Design the rear end of a sealed camera barrel. Datum: the barrel's rear end face, on its axis.

The barrel is 76 mm outside and 68 inside, with its first 7 mm opened to 69. Four M3 screws enter radially 4.5 mm in, at 45 degrees to the vertical. Inside, a motor 16 mm across lies 21 mm above the axis, and its tail reaches 8 mm behind the datum.

Outside, a bracket supports the camera 38 mm below the axis. It holds it with two M5 screws from below, 7 mm behind the datum and 7 mm either side of centre, which may pull 240 N together. A lamp yoke is screwed on from behind with two M4, 22 mm up and 13 mm either side. The camera's lead needs an M12 x 1.5 gland, and the gas fill an M8 valve.

Inside is nitrogen at up to 0.7 bar; outside, 10 m of water. 120 a year.

Everything that seals is round, so the cap is turned from 6061 and then milled and drilled.

A 13 mm spigot enters the barrel. Its first part is 69 mm across and fills the widened mouth; the O-ring sits beyond it, 9.5 mm in, and so never drags over the screw holes. Gas pushes the cap out with 0.07 x 3,630 = 254 N, or 64 N for each M3 screw.

The flange is 80 mm across and 14 mm thick, deep enough for the M5 threads to enter from the side. A flat 38 mm below the axis brings it level with the barrel, so both rest on the bracket.

An 18 mm pocket takes the motor's tail, with 1 mm to spare and 5 mm of metal behind it. It also leaves 2 mm beside the yoke's threads. A 46 mm recess, 10 mm deep, gives the leads room. The gland is on the axis, and the valve 18 mm to one side.

CAD program (CadQuery, mm):

```python
"""Rear cap. The origin is on the axis, 86 mm ahead of the barrel's rear end face, which lies at z = -86; z points forward into the barrel, and y up."""

import math
import cadquery as cq

EDGE = 0.5
SLIP = 0.05
PITCH = {2: 0.4, 2.5: 0.45, 3: 0.5, 4: 0.7, 5: 0.8, 6: 1, 8: 1.25, 10: 1.5, 12: 1.5, 16: 1.5}
DRILL_POINT = 140
GROOVE = {1: (1.4, 0.75), 1.5: (2, 1.2), 2: (2.6, 1.6)}  # O-ring cord: width and depth of its groove
MOUTH_STEP = 1
MOUTH_PAST = 2.5
CAMERA_BACK = 17
CARRIER_SCREW_X = 7
CAMERA_D, COLLAR_L, BARREL_D, BARREL_L, REAR_CAP_T = 80, 11, 76, 75, 14
BARREL_BORE = 68
SPIGOT_L = 13
SPIGOT_SCREW_IN = 4.5
SPIGOT_SEAL_IN = 9.5
BARREL_SCREWS = 4
GLAND_THREAD = 9
CAMERA_REAR = -COLLAR_L - BARREL_L - REAR_CAP_T
CAP_ROOM_D, CAP_ROOM, MOTOR_TAIL_ROOM, CAMERA_VALVE_X = 46, 10, 22, -18
FINE_M = 0.5
PINION_Z = 20
ROLL_GEAR_Z = 64
ROLL_MOTOR_Y = FINE_M * (PINION_Z + ROLL_GEAR_Z) / 2
MOTOR_POCKET_D = 18
YOKE_SCREWS = [(13, 22), (-13, 22)]


def half_section(*corners):
    """Half the section of a round piece about Z, from corners (diameter, z); a third number is that corner's chamfer."""
    spots, points = [cq.Vector(c[0] / 2, c[1]) for c in corners], []
    for k, (corner, spot) in enumerate(zip(corners, spots)):
        beside = (spots[k - 1], spots[(k + 1) % len(spots)])
        points += [spot + (q - spot).normalized() * corner[2] for q in beside] if len(corner) > 2 else [spot]
    return cq.Workplane("XZ").polyline([(p.x, p.y) for p in points]).close()


def point_of(d, angle=DRILL_POINT):
    return d / 2 / math.tan(math.radians(angle / 2))


def tap_drill(d):
    return round(d - PITCH[d], 2)


def drilled_depth(d, depth):
    return depth + math.ceil(4 * PITCH[d]) / 2


def tapped(d, depth):
    """The room of a tapped hole that runs down from z = 0, with its drill's point."""
    drill, end = tap_drill(d), drilled_depth(d, depth)
    section = half_section((0, 0), (d, 0), (d, -depth), (drill, -depth), (drill, -end), (0, -end - point_of(drill)))
    return section.revolve(360, (0, 0, 0), (0, 1, 0)).val()


def facing(at, way):
    """A place whose z points along way."""
    return cq.Plane(origin=at, normal=way).location


def radial(r, z, angles):
    """Places on a cylinder about Z, each looking outward."""
    ways = [(math.cos(math.radians(a)), math.sin(math.radians(a))) for a in angles]
    return [facing((r * x, r * y, z), (x, y, 0)) for x, y in ways]


def neck_groove(d, bore_d, z, cord):
    """Corners of an O-ring's groove at z, in a spigot of diameter d that runs toward +z."""
    width, depth = GROOVE[cord]
    return [(d, z - width / 2), (bore_d - 2 * depth, z - width / 2), (bore_d - 2 * depth, z + width / 2), (d, z + width / 2)]


def mouth_land(d, end, screws):
    """Corners of the step on a spigot that fills the barrel's widened mouth, from the spigot's shoulder on."""
    step = screws + math.copysign(MOUTH_PAST - 0.2, screws - end)
    return [(d + MOUTH_STEP, end), (d + MOUTH_STEP, step, 0.2), (d, step)]


CARRIER_END = CAMERA_BACK - CAMERA_REAR
CARRIER_SCREWS = [(s * CARRIER_SCREW_X, CARRIER_END - REAR_CAP_T / 2) for s in (1, -1)]
BARREL_ANGLES = [45 + k * 360 / BARREL_SCREWS for k in range(BARREL_SCREWS)]
BARREL_REAR = -COLLAR_L - BARREL_L
BARREL_SCREWS_Z = BARREL_REAR + SPIGOT_SCREW_IN
BARREL_SEALS_Z = BARREL_REAR + SPIGOT_SEAL_IN

spigot, front = BARREL_BORE - SLIP, BARREL_REAR + SPIGOT_L
cap = half_section(
    (12, CAMERA_REAR), (CAMERA_D, CAMERA_REAR, 2 * EDGE), (CAMERA_D, BARREL_REAR, 2 * EDGE),
    *mouth_land(spigot, BARREL_REAR, BARREL_SCREWS_Z),
    *neck_groove(spigot, BARREL_BORE, BARREL_SEALS_Z, 1.5),
    (spigot, front, 2 * EDGE), (CAP_ROOM_D, front, EDGE), (CAP_ROOM_D, front - CAP_ROOM),
    (tap_drill(12), front - CAP_ROOM), (tap_drill(12), CAMERA_REAR + GLAND_THREAD), (12, CAMERA_REAR + GLAND_THREAD),
).revolve(360, (0, 0, 0), (0, 1, 0))

# the flat that sits on the bracket
cap = cap.cut(
    cq.Workplane("XY", origin=(0, -(BARREL_D + CAMERA_D) / 2, CAMERA_REAR))
    .rect(CAMERA_D, CAMERA_D)
    .extrude(REAR_CAP_T)
)

for x, y in CARRIER_SCREWS:
    cap = cap.cut(tapped(5, 11.5).moved(facing((x, -BARREL_D / 2, CAMERA_BACK - y), (0, -1, 0))))
for place in radial((BARREL_BORE + MOUTH_STEP) / 2, BARREL_SCREWS_Z, BARREL_ANGLES):
    cap = cap.cut(tapped(3, 8).moved(place))
for x, y in YOKE_SCREWS:
    cap = cap.cut(tapped(4, 8.5).moved(facing((x, y, CAMERA_REAR), (0, 0, -1))))

# room for the roll motor's tail
cap = cap.cut(
    cq.Workplane("XY", origin=(0, ROLL_MOTOR_Y, front)).circle(MOTOR_POCKET_D / 2).extrude(-MOTOR_TAIL_ROOM)
)
# for the fill valve
cap = cap.cut(
    cq.Workplane("XY", origin=(CAMERA_VALVE_X, 0, front)).circle(8 / 2).extrude(CAMERA_REAR - front)
)

result = cap
```
